Design the piece that closes a push button's barrel and carries lamp, contacts and switch. It is fitted and removed by hand. Sizes in mm; z is behind the panel's face.

- Barrel: end at z 30.5, bore radius 9.4. Two tabs at ±y, 3.2 wide, tips at radius 7.45, z 24.8 to 27.0.
- Plunger legs: 4.4 wide, beyond x ±7.2, down to z 29.7, or 32.9 when pressed. Spring seat: bore radius 6, underside z 22.5.
- Lamp: W2.1 × 9.5d wedge, seated at z 12.5, width along y.
- Two contacts, pushed in from behind: 8 × 0.8 shanks at y ±7.8, with 2.8 × 2.2 eyes, top edge z 34.7. Above, a 5.8 wide yoke reaches z 28.3 and carries leaves up to the wedge.
- Switch: 27.8 (x) × 10.3 × 15.9, top at z 33.4; 3.1 holes at x 11.1, z 36.2 and x −11.1, z 46.5.

Harness pulls: 80 N along z per contact, 40 N along x on the switch. 200,000 a year.

Everything clips in, so the material must flex: PA6, moulded in halves that open along y. One slide cores it from behind and another forms the lamp socket's mouth.

A twist lock holds it, because no harness pull turns it. Ramped lugs hook over the tabs, and a 0.15 mm rib clicks past each. The flange, 13 mm wide and 0.7 mm clear of the legs, sits 0.2 mm off the barrel's end, so that it turns home despite moulding scatter. It can therefore rock slightly.

The socket is 11.6 mm across, to pass the spring seat.

A tongue in each cheek snaps into a contact's eye; the fitted switch then blocks it from opening.

The switch slides onto a 5.5 mm peg and swings home over a ramped 1.6 mm post, while the 2.1 mm thick long wing bends aside. Two rails on the far cheek steady it. Latches, lugs, peg and post need a pull test.

CAD program (FreeCAD, mm):

```python
"""Holder. z = 0 is the panel's face and +z points out of it, so the brief's depths are negative here."""

import FreeCAD as App
import Part
from FreeCAD import Vector
from math import cos, radians, sin, tan

DRAFT = 0.6
SLOPE = tan(radians(DRAFT))
PLAY = 0.2
LEAD_IN = 0.8
END_Z = -30.5
TAB_Z, TAB_T, TAB_W, TAB_R = -24.8, 2.2, 3.2, 7.45  # bayonet tabs
SWITCH_W = 10.3
SWITCH_Z = -33.4
PEG_X, PEG_Z, POST_X, POST_Z = 11.1, SWITCH_Z - 2.8, -11.1, SWITCH_Z - 13.1
LAMP_Z = -12.5
LEAD_Y = 2.7
STRIP_T, BEND_R = 0.8, 0.8
SHANK_Y = 7.8
SHANK_W = 8
SHANK_TOP = -32
EYE_W, EYE_H, EYE_TOP = 2.8, 2.2, -34.7  # the holder's latch snaps into it
YOKE_X = 2.5
YOKE_TOP = -28.3
LEAF_W = 2.4
SOCKET_R, SOCKET_BORE_R, SOCKET_CHAMFER, SEAT_T = 5.8, 5, 0.4, 1.1
SLOT_T, SLOT_W, WIRE_SLOT_T = 2.5, 9.8, 3.3  # takes a W2.1 x 9.5d wedge by its edges, and passes its wires
LEAF_ROOM_T, LEAF_ROOM_W = 7, 2 * LEAD_Y + LEAF_W + 0.3
COLLAR_R, COLLAR_Z, LAND_R = 7.2, -22.9, 9.25
LOCK_ROOM = 0.2  # between the flange and the barrel's end, with the lugs on the tabs
FLANGE_Z, LAND_Z = END_Z - LOCK_ROOM, TAB_Z - TAB_T - LOCK_ROOM - PLAY
LAND_W = 8
LUG_RAMP = 0.4  # leads the lugs onto the tabs
DETENT, DETENT_R, DETENT_AT = 0.15, 1.5, 18  # a round rib: its height over the tab's tip, its place in degrees
HOLDER_W, FLANGE_W, FLANGE_R = 10.4, 13, 10.7
CHEEK_Y, CHEEK_OUT, CHEEK_Z = SWITCH_W / 2 + 0.1, 9.3, -38.8
RAIL_W, RAIL_Z = 2, -44  # the far cheek runs on in two rails
CHANNEL_W, GROOVE_W, GROOVE_T = 2 * YOKE_X + STRIP_T + 0.3, SHANK_W + 0.2, STRIP_T + 0.1  # room for the contacts
LATCH_T, NUB_H = 1.9, 0.6  # a tongue in each cheek, whose nub snaps into the contact's eye; the switch then keeps it from opening
LATCH_W, LATCH_Y, LATCH_Z = 2 * YOKE_X - STRIP_T - 0.3, SHANK_Y - GROOVE_T / 2, EYE_TOP - EYE_H
WING_T, WING_Z = LATCH_Y - CHEEK_Y, -34.2
WING_ROOT = [(7.6, WING_Z), (FLANGE_W / 2, SWITCH_Z), (4, SWITCH_Z)]  # a gusset ties each wing to the flange
LONG_WING = [(-13.9, WING_Z), (-13.9, -49.3), (-7.4, -49.3), (-4, CHEEK_Z + 2.5), *[(-x, z) for x, z in WING_ROOT[::-1]]]
SHORT_WING = [(4, CHEEK_Z + 1.5), (7.8, -44.3), (13.2, -44.3), (13.2, WING_Z), *WING_ROOT]
POST_D, PEG_L, POST_L, POST_RAMP = 3, 5.5, 1.6, 35  # the switch goes on the peg, and swings home over the ramped post

ORIGIN, Y_AXIS, Z_AXIS = Vector(0, 0, 0), Vector(0, 1, 0), Vector(0, 0, 1)


def face_xz(points, y=0):
    """A face across the y axis, from its outline's (x, z) points."""
    corners = [Vector(px, y, pz) for px, pz in points]
    return Part.Face(Part.makePolygon(corners + corners[:1]))


def face_yz(points, x=0):
    """A face across the x axis, from its outline's (y, z) points."""
    corners = [Vector(x, py, pz) for py, pz in points]
    return Part.Face(Part.makePolygon(corners + corners[:1]))


def block(length, width, y, z, top):
    """A block centred on x = 0 and on y, from z up to top."""
    return Part.makeBox(length, width, top - z, Vector(-length / 2, y - width / 2, z))


def funnel(width, z, mouth_z, flare):
    """The outline of a slot that runs from z up to mouth_z, and opens there by flare on each side."""
    side = [(width / 2, z), (width / 2, mouth_z - flare), (width / 2 + flare, mouth_z)]
    return side + [(-x, z) for x, z in side[::-1]]


def rectangle(length, width, z):
    """A rectangular wire at z."""
    x, y = length / 2, width / 2
    return Part.makePolygon([Vector(-x, -y, z), Vector(x, -y, z), Vector(x, y, z), Vector(-x, y, z), Vector(-x, -y, z)])


def rounded_rectangle(length, width, radius, z):
    """A rectangular wire at z, with round corners."""
    x, y = length / 2 - radius, width / 2 - radius
    # right side first, then counterclockwise
    return Part.Wire([
        Part.makeLine(Vector(x + radius, -y, z), Vector(x + radius, y, z)),
        Part.makeCircle(radius, Vector(x, y, z), Z_AXIS, 0, 90),
        Part.makeLine(Vector(x, y + radius, z), Vector(-x, y + radius, z)),
        Part.makeCircle(radius, Vector(-x, y, z), Z_AXIS, 90, 180),
        Part.makeLine(Vector(-x - radius, y, z), Vector(-x - radius, -y, z)),
        Part.makeCircle(radius, Vector(-x, -y, z), Z_AXIS, 180, 270),
        Part.makeLine(Vector(-x, -y - radius, z), Vector(x, -y - radius, z)),
        Part.makeCircle(radius, Vector(x, -y, z), Z_AXIS, 270, 360),
    ])


def drafted(length, width, radius, depth, slope):
    """A rounded block that runs down from z = 0, and grows by the slope on each side."""
    grow = depth * slope
    top = rounded_rectangle(length, width, radius, 0)
    bottom = rounded_rectangle(length + 2 * grow, width + 2 * grow, radius + grow, -depth)
    return Part.makeLoft([top, bottom], True, True)


def flat_disc(radius, width, top):
    """A disc with two flats, from SWITCH_Z up to top."""
    disc = Part.makeCylinder(radius, top - SWITCH_Z, Vector(0, 0, SWITCH_Z))
    return disc.common(block(width, 3 * radius, 0, SWITCH_Z, top))


def wedge_slot():
    """The socket's mouth, which leads the lamp's wedge and its wires in."""
    wedge, wires = [
        face_xz(funnel(thickness, LAMP_Z - SEAT_T, LAMP_Z, flare), -width / 2).extrude(Vector(0, width, 0))
        for thickness, width, flare in ((SLOT_T, SLOT_W, 0.35), (WIRE_SLOT_T, LEAF_ROOM_W, 0.6))
    ]
    return wedge.fuse(wires)


def holder_room():
    """The room under the socket's mouth: it guides the wedge, takes both contacts, and is open behind."""
    depth = LAMP_Z - SEAT_T - SWITCH_Z
    grow = depth * SLOPE
    nub_w = EYE_W - 0.2
    nub = face_yz(
        [(LATCH_Y - 0.3, LATCH_Z), (LATCH_Y, LATCH_Z), (LATCH_Y + NUB_H, EYE_TOP - 0.4), (LATCH_Y + NUB_H, EYE_TOP - 0.1),
         (LATCH_Y - 0.3, EYE_TOP - 0.1)],
        -nub_w / 2,
    ).extrude(Vector(nub_w, 0, 0))
    latch = (
        drafted(LATCH_W, LATCH_T, BEND_R - 0.1, YOKE_TOP - LATCH_Z, -SLOPE)
        .translated(Vector(0, LATCH_Y - LATCH_T / 2, YOKE_TOP))
        .fuse(nub)
    )
    guide, leaf_room = [
        Part.makeLoft(
            [rectangle(length + 2 * grow, width + 2 * grow, SWITCH_Z), rectangle(length, width, SWITCH_Z + depth)], True, True
        )
        for length, width in ((SLOT_T, SLOT_W), (LEAF_ROOM_T, LEAF_ROOM_W))
    ]
    channel = drafted(CHANNEL_W, 2 * SHANK_Y + GROOVE_T, BEND_R, YOKE_TOP - CHEEK_Z, SLOPE).translated(Vector(0, 0, YOKE_TOP))
    room = (
        leaf_room
        .common(Part.makeCone(SOCKET_BORE_R + grow, SOCKET_BORE_R, depth, Vector(0, 0, SWITCH_Z)))
        .fuse(guide)
        .fuse(Part.makeCone(CHEEK_Y + 0.1, CHEEK_Y, TAB_Z - SWITCH_Z, Vector(0, 0, SWITCH_Z)))
        .fuse(channel)
    )
    for y in (-SHANK_Y, SHANK_Y):
        room = room.fuse(block(GROOVE_W, GROOVE_T, y, CHEEK_Z, SHANK_TOP))
    return room.cut(latch).cut(latch.mirror(ORIGIN, Y_AXIS))


stop_x = TAB_W / 2 + 0.1
swing = Vector(POST_Z - PEG_Z, 0, PEG_X - POST_X).normalize()

# Flange that stops at the barrel's end, and the land that centres it
holder = flat_disc(FLANGE_R, FLANGE_W, FLANGE_Z).fuse(flat_disc(LAND_R, LAND_W, LAND_Z))

# Twist lock: a ramped lug and an end stop make each L-shaped channel, and a rib is its detent
lock_round = face_xz(
    [(0, LAND_Z), (LAND_R, LAND_Z), (LAND_R, COLLAR_Z - LEAD_IN), (LAND_R - LEAD_IN, COLLAR_Z), (0, COLLAR_Z)]
).revolve(ORIGIN, Z_AXIS, 360)
rib_r, rib_angle = TAB_R + DETENT - DETENT_R, radians(90 + DETENT_AT)
rib = Part.makeCylinder(DETENT_R, TAB_Z - LAND_Z, Vector(rib_r * cos(rib_angle), rib_r * sin(rib_angle), LAND_Z))
rib = rib.makeChamfer(LUG_RAMP, [max(rib.Edges, key=lambda e: e.BoundBox.ZMin)])
lock = (
    face_xz([(-TAB_W / 2, COLLAR_Z), (-TAB_W / 2, TAB_Z + LUG_RAMP), (0, TAB_Z), (stop_x, TAB_Z), (stop_x, LAND_Z),
             (stop_x + 1.5, LAND_Z), (stop_x + 1.5, COLLAR_Z)])
    .extrude(Vector(0, LAND_R, 0))
    .common(lock_round)
    .fuse(rib)
)
holder = holder.fuse(lock).fuse(lock.rotated(ORIGIN, Z_AXIS, 180))

# Collar and lamp socket
socket = face_yz(
    [(0, SWITCH_Z), (COLLAR_R, SWITCH_Z), (COLLAR_R, COLLAR_Z - 0.3), (SOCKET_R, COLLAR_Z),
     (SOCKET_R, LAMP_Z - SOCKET_CHAMFER), (SOCKET_R - SOCKET_CHAMFER, LAMP_Z), (0, LAMP_Z)]
).revolve(ORIGIN, Z_AXIS, 360)
holder = holder.fuse(socket)

# Cheeks, and the far one's rails with their lead-in
cheek_mid = (CHEEK_Y + CHEEK_OUT) / 2
for y in (-cheek_mid, cheek_mid):
    holder = holder.fuse(block(HOLDER_W, CHEEK_OUT - CHEEK_Y, y, CHEEK_Z, SWITCH_Z))
for x in (HOLDER_W / 2 - RAIL_W, -HOLDER_W / 2):
    rail = face_yz(
        [(CHEEK_Y, CHEEK_Z), (CHEEK_Y, RAIL_Z + 2 * LEAD_IN), (CHEEK_Y + LEAD_IN, RAIL_Z), (LATCH_Y, RAIL_Z), (LATCH_Y, CHEEK_Z)],
        x,
    ).extrude(Vector(RAIL_W, 0, 0))
    holder = holder.fuse(rail)

# Wings: a peg on the short one, and a ramped post on the long one, which bends aside
for outline in (LONG_WING, SHORT_WING):
    wing = face_xz(outline, -CHEEK_Y).extrude(Vector(0, -WING_T, 0))
    corners = [e for e in wing.Edges if e.BoundBox.YLength > WING_T / 2 and abs(e.CenterOfMass.x) > COLLAR_R]
    holder = holder.fuse(wing.makeFillet(0.6, corners))
peg = Part.makeCone(POST_D / 2, POST_D / 2 - PEG_L * SLOPE, PEG_L, Vector(PEG_X, -CHEEK_Y, PEG_Z), Y_AXIS)
peg = peg.makeChamfer(0.4, [max(peg.Edges, key=lambda e: e.BoundBox.YMin)])
ramp = Part.makeCylinder(
    2 * POST_D,
    2 * POST_D,
    Vector(POST_X, POST_L - CHEEK_Y, POST_Z) + swing * 0.4,
    swing * tan(radians(POST_RAMP)) - Y_AXIS,
)
post = Part.makeCylinder(POST_D / 2, POST_L, Vector(POST_X, -CHEEK_Y, POST_Z), Y_AXIS).common(ramp)
holder = holder.fuse(peg).fuse(post)

# Room for lamp and contacts, and a window in each cheek over its latch
window_y = SHANK_Y + (GROOVE_T + FLANGE_W) / 2
result = holder.cut(holder_room()).cut(wedge_slot())
for y in (-window_y, window_y):
    result = result.cut(block(EYE_W, FLANGE_W + 0.2, y, LATCH_Z, YOKE_TOP))
result = result.removeSplitter()
Part.show(result)
```
